At the foot of a vertical mast, a chain idler hangs between two M12 eye bolts, 37 mm apart, that tension a hoist chain. This part spans the mast's lower end and takes the pull of their nuts. It fits against the ends of two steel guide bars, 30 × 20 mm, each with an M8 thread; these threads are 140 mm apart, centred on the same line as the eye bolts. If the hoist jams on its way down, the chain pulls the eye bolts upward with 3.2 kN each. Production is 60 a year, for indoor use.

The chain presses this piece up against the mast, so the M8 screws only keep it in place and the bar works in bending. It is S235 flat bar, 40 × 15 mm, sawn to 166 mm, drilled and powder coated.

The worst case is support only at the screws. Each eye bolt then acts 51.5 mm inside its support: 3,200 × 51.5 = 165 N·m. At the eye bolt's hole the section is (40 − 13.5) × 15² / 6 = 994 mm³, giving 166 MPa against a yield of 235. A 12 mm bar would reach 259 MPa and bend.

The eye bolts have 13.5 mm holes. Those for the M8 screws are 11 mm, since welding sets the guide bars' spacing; washers cover them. The length leaves 13 mm beyond each screw.

The model, in FreeCAD:

```python
"""Take up bar, drawn standing on one end: its length runs up z from 0, and its holes, upright in use, run along y."""

import FreeCAD as App
import Part
from FreeCAD import Vector

FRONT = Vector(0, -1, 0)
SIDES = (-1, 1)
CLEAR = {4: 4.5, 5: 5.5, 6: 6.6, 8: 9, 10: 11, 12: 13.5, 14: 15.5}  # ISO 273 medium
WIDE = {5: 7, 6: 8, 8: 11, 10: 13, 12: 15}  # where a weldment sets the holes; a washer or a plate covers each
WASHER = {6: (12, 1.6, 6.4), 8: (16, 1.6, 8.4), 10: (20, 2, 10.5), 12: (24, 2.5, 13), 14: (28, 2.5, 15)}  # ISO 7089: outside, thickness, bore
EYE_BOLT = (25, 14, 12.1)  # DIN 444 M12: head, thickness, bore
IDLER_WIDE = 18
EYE_BOLT_SPAN = IDLER_WIDE + 2 * WASHER[12][1] + EYE_BOLT[1]
MAST = 120
TAKE_UP_BAR = (40, 15, 166)
GUIDE = (30, 20)  # bright flat bar


def flat_bar(wide, high, long, holes):
    bar = Part.makeBox(wide, high, long, Vector(-wide / 2, -high / 2, 0))
    return bar.cut([Part.makeCylinder(d / 2, deep, start, way) for start, way, d, deep in holes])


def make_take_up_bar():
    _, thick, long = TAKE_UP_BAR
    pairs = ((EYE_BOLT_SPAN, CLEAR[12]), (MAST + GUIDE[1], WIDE[8]))
    return flat_bar(*TAKE_UP_BAR, [(Vector(0, thick / 2, (long + s * apart) / 2), FRONT, d, thick) for apart, d in pairs for s in SIDES])


result = make_take_up_bar()
Part.show(result)
```
